The hollow rod of an electric cylinder needs an end piece that takes a joint. The datum is the rod's end face.
- The rod is of stainless steel 304, 22 mm outside, with an M18 × 1 thread inside, 22 mm deep.
- The joint has an M8 stud, either 13 or 18 mm long, and must sit close to the rod.
- With the rod drawn in to its stop, the end face is only 1 mm outside the rod's wiper. Nothing may reach back over the rod.
- It is tightened with a spanner, after the wiper is on.
- Load: 320 N along the rod, and 180 N sideways at 26 mm ahead of the datum.
- The rod works in rain and dust.
- Make 80 a year.

Rain calls for stainless steel, and 303 turns well. The rod is stainless too, and dry stainless threads can seize on each other. The fine thread must come apart again, so it goes in wet with medium thread glue, which also keeps it from working loose. The piece is turned and threaded from bar, then gets two milled flats.

A collar of 22 mm, the rod's own size, seats on the end face and is 6 mm long. The flats on it are 19 mm apart, wider than the M18 thread, so they can be milled without touching it. The thread enters the rod by 20 mm, with a relief of 2 mm under the collar so that the collar seats fully.

The M8 thread runs through all 26 mm, so either stud fits without a blind end.

The relief, 16.4 mm outside and 8 mm inside, is the weakest section. There 180 N at about 27 mm gives 4.9 N m, or 12 MPa on 409 mm³, and the axial load adds 2 MPa.

The part in OpenSCAD (millimetres):

```openscad
// Rod nose.

$fn = 96;

eps = 0.01;
LEAD_IN = 0.5;
// fine thread at both ends of the rod
JOINT = 18;
JOINT_L = 20;
RELIEF = 2;
RELIEF_D = 16.4;
NOSE_D = 22;
NOSE_L = 6;
NOSE_FLATS = 19;
BORE_D = 8;

r = NOSE_D / 2;

// A body of revolution about z from (radius, z) corners.
module turned(profile) {
    rotate_extrude() polygon(profile);
}

module nose() {
    difference() {
        intersection() {
            turned([
                [0, -JOINT_L],
                [JOINT / 2 - 1, -JOINT_L],
                [JOINT / 2, 1 - JOINT_L],
                [JOINT / 2, -RELIEF],
                [RELIEF_D / 2, -RELIEF],
                [RELIEF_D / 2, 0],
                [r, 0],
                [r, NOSE_L - LEAD_IN],
                [r - LEAD_IN, NOSE_L],
                [0, NOSE_L]
            ]);
            // flats across x
            cube([NOSE_FLATS, 2 * r + 2, 2 * JOINT_L + 2], center = true);
        }
        translate([0, 0, -JOINT_L - eps])
            cylinder(d = BORE_D, h = JOINT_L + NOSE_L + 2 * eps);
    }
}

nose();
```
